Two hollow steel posts stand in the sides of a silenced generator canopy, one on each side. Each needs a sound-absorbing lining on the inside of its front wall, and one shape should fit both.

- Measure sideways from the post's middle, and heights from the ground.
- The post is a channel, 150 mm wide inside and at least 39 mm deep behind its front wall. It runs from 300 to 1,150 mm.
- Door strikers, one or two to a post, stand along its sides at a height of 724 mm. They leave 72 mm to either side of the middle, and begin 18 mm behind the front wall.
- One post has an emergency stop at 988 mm: a cup 84 mm across, with four nuts on a 78 mm square.
- M12 bolts 40 mm long stand in the foot. They are drawn out upward, and their heads then reach 360 mm.
- The air is warm and damp, and the engine shakes the post.
- Make 800 a year.

Bare sheet beside lined doors would pass noise, so the post gets a plain block of foam, 25 mm thick, laser-cut from sheet and glued to the front wall. It stays at least 14 mm inside the channel's depth and does not touch anything in the engine bay.

The width is 140 mm. The strikers start 18 mm behind the front wall, within the foam's thickness, so they set the limit: 2 mm remain on each side. A lining as wide as the channel would need notches.

It runs from 390 to 928 mm above the ground. The lower end leaves 30 mm above a foot bolt that is being drawn out. The upper end stops 18 mm below the emergency stop's cup.

Only one of the posts has that stop. The other could take a longer piece, but a single size of 140 x 538 mm serves both and cannot be mixed up. The price is a bare stretch at the top of the second post.

The part in CadQuery (millimetres):

```python
"""Post lining."""

import cadquery as cq

FOAM = 25
BASE_H = 300
STOP_Z = 988

result = cq.Workplane("XY", origin=(0, 0, BASE_H + 90)).box(
    FOAM, 140, STOP_Z - 60 - (BASE_H + 90), centered=(False, True, False)
)
```
